The front of a panning sewer camera needs a body that closes the housing and holds lens module, window and two light spots. Zero is the housing's front face, forward positive; x runs along the pan axis.

- Housing: 57 mm (x) by 66, with a 40 × 56 opening, an O-ring round it, and M3 threads at (±23.7, ±28).
- Zoom module: lens 30 mm across, reaching to 24 mm; two ears, 43 mm apart along y, rest on your rear face.
- Window: glass, 46 × 4 mm, held by a ring in front: 62 mm outside, four M2.5 screws on a 54 mm circle.
- Spots: sealed, 16 mm across and 12 deep, with a 14 mm rim that stands 6 mm further out, one each side of the window along x, wired into the housing.
- The fork arms behind end 5 mm short of zero. In x, stay within the head's 96 mm.

Outside 5 m of water and knocks, inside gas at 0.8 bar. Yearly: 150.

A round nose with a pod on each side and a rectangular foot is no lathe shape, so it is milled from 6061 and anodised black, which also limits stray light.

It is 30 mm long. The 6 mm flange repeats the housing's outline and takes its four screws. The 36 mm bore clears the lens. The window's seat is 46.3 mm wide and 4.1 deep, with an O-ring groove in its floor; the glass's inner side then lies 2 mm ahead of the lens.

The pods reach the full 96 mm, with the spots 38.5 mm off centre. That leaves 48 − 46.55 = 1.45 mm of metal outside each spot and 7.3 mm to the window's seat. The window's ring, 31 mm in radius, laps 0.5 mm over the spots' bodies and passes their rims by 0.5 mm, so the spots go in first, flush with the front.

The spots are glued in all round. The glue closes the 0.05 mm gap round each, which would otherwise lead water through the wires' hole into the housing, and holds the spot against the gas, which pushes with 0.08 N/mm² × 201 mm² = 16 N.

Each spot's wires run back through a 5 mm hole and then sideways into the main bore. That side way is drilled from outside through the pod, and its mouth is threaded M4 for a sealing plug.

The model, in CadQuery:

```python
"""Camera snout. Z runs forward; the housing's front face, the brief's zero, lies at Z = 237 (CAMERA_FRONT)."""

import math
import cadquery as cq

SIGNS = (1, -1)
PITCH = {1.6: 0.35, 2: 0.4, 2.5: 0.45, 3: 0.5, 4: 0.7, 5: 0.8, 6: 1, 8: 1.25}
CLEAR = {1.6: 1.8, 2: 2.4, 2.5: 2.9, 3: 3.4, 4: 4.5, 5: 5.5, 6: 6.6}
DRILL_POINT = 140
LEAD_IN = 0.4
CORD = 1.5
FACE_GROOVE = {1.5: (2.1, 1.1), 2: (2.6, 1.5), 2.5: (3.3, 1.9)}  # cord: width, depth
GLASS_PLAY = 0.1  # a glass floats on its O-ring
HEAD_D = 96
CAMERA_FRONT = 237
CAMERA_SIZE = (57, 66, 6)
CAMERA_SCREWS = [(s * 23.7, t * 28) for s in SIGNS for t in SIGNS]
SNOUT_D, SNOUT_FLANGE, SNOUT_FRONT, SNOUT_BORE, POD_W, POD_AT = 62, 243, 267, 36, 26, 38.5
SPOT_D = 16
SPOT_L = 12
SPOT_WAY_AT = 247
WINDOW = (46, 4)
BEZEL_CIRCLE = 54
BEZEL_SCREWS = 4
ZOOM_SCREWS_APART = 43


def level(z):
    """A workplane at height z that faces forward."""
    return cq.Workplane("XY", origin=(0, 0, z))


def hole(*steps):
    """The tool for a round hole: corners (diameter, depth) from the mouth inward, along -Z."""
    outline = [(0, -steps[0][1])] + [(d / 2, -deep) for d, deep in steps]
    if steps[-1][0]:
        outline.append((0, -steps[-1][1]))
    return cq.Workplane("XZ").polyline(outline).close().revolve(360, (0, 0, 0), (0, 1, 0)).val()


def point_of(d):
    return d / 2 / math.tan(math.radians(DRILL_POINT / 2))


def seat(d, depth, *further):
    """A bore with its lead-in."""
    return hole((d + 2 * LEAD_IN, 0), (d, LEAD_IN), (d, depth), *further)


def tap_drill(m):
    return round(m - PITCH[m], 2)


def tapped(m, depth):
    """A blind thread, drilled two pitches deeper."""
    core, end = tap_drill(m), depth + 2 * PITCH[m]
    return hole((m, 0), (m, depth), (core, depth), (core, end), (0, end + point_of(core)))


front = (
    level(CAMERA_FRONT)
    .rect(HEAD_D, POD_W)
    .extrude(SNOUT_FRONT - CAMERA_FRONT)
    .edges("|Z")
    .fillet(9)
    .union(level(CAMERA_FRONT).circle(SNOUT_D / 2).extrude(SNOUT_FRONT - CAMERA_FRONT))
    .edges("|Z")
    .filter(lambda e: abs(e.Center().x) < SNOUT_D / 2)
    .fillet(4.5)
)

flange = (
    level(CAMERA_FRONT)
    .rect(*CAMERA_SIZE[:2])
    .extrude(SNOUT_FLANGE - CAMERA_FRONT)
    .edges("|Z")
    .fillet(CAMERA_SIZE[2])
    .union(level(CAMERA_FRONT).rect(HEAD_D - 18, POD_W).extrude(SNOUT_FLANGE - CAMERA_FRONT))
    .edges("|Z")
    .filter(lambda e: abs(e.Center().x) < SNOUT_D / 2 and abs(e.Center().y) < POD_W)
    .fillet(4.5)
)

snout = front.union(flange)

# window seat and bore, with the O-ring's groove in the seat
window_depth = WINDOW[1] + GLASS_PLAY
window = seat(WINDOW[0] + 0.3, window_depth, (SNOUT_BORE, window_depth), (SNOUT_BORE, SNOUT_FRONT - CAMERA_FRONT))
snout = snout.cut(level(SNOUT_FRONT).eachpoint(window, True))

seal_d = WINDOW[0] - 5.5
groove_w, groove_depth = FACE_GROOVE[CORD]
snout = snout.cut(
    level(SNOUT_FRONT - window_depth)
    .circle((seal_d + groove_w) / 2)
    .circle((seal_d - groove_w) / 2)
    .extrude(-groove_depth)
)

# spots
way_depth = SNOUT_FRONT - SPOT_WAY_AT + 1
spot = seat(SPOT_D + 0.1, SPOT_L, (5, SPOT_L), (5, way_depth), (0, way_depth + point_of(5)))
snout = snout.cut(level(SNOUT_FRONT).pushPoints([(s * POD_AT, 0) for s in SIGNS]).eachpoint(spot, True))

way = hole((4, 0), (4, 5), (tap_drill(4), 5), (tap_drill(4), (HEAD_D - SNOUT_BORE) / 2 + 1))
for s in SIGNS:  # ways for the spots' wires, plugged outside
    side = cq.Plane(origin=(s * HEAD_D / 2, 0, SPOT_WAY_AT), xDir=(0, 1, 0), normal=(s, 0, 0))
    snout = snout.cut(cq.Workplane(side).eachpoint(way, True))

# screws
snout = snout.cut(
    level(SNOUT_FLANGE).pushPoints(CAMERA_SCREWS).circle(CLEAR[3] / 2).extrude(CAMERA_FRONT - SNOUT_FLANGE)
)
snout = snout.cut(
    level(SNOUT_FRONT).polarArray(BEZEL_CIRCLE / 2, 45, 360, BEZEL_SCREWS).eachpoint(tapped(2.5, 5), True)
)
back = cq.Plane(origin=(0, 0, CAMERA_FRONT), xDir=(1, 0, 0), normal=(0, 0, -1))
snout = snout.cut(
    cq.Workplane(back)
    .pushPoints([(0, s * ZOOM_SCREWS_APART / 2) for s in SIGNS])
    .eachpoint(tapped(2.5, 6), True)
)

result = snout
```
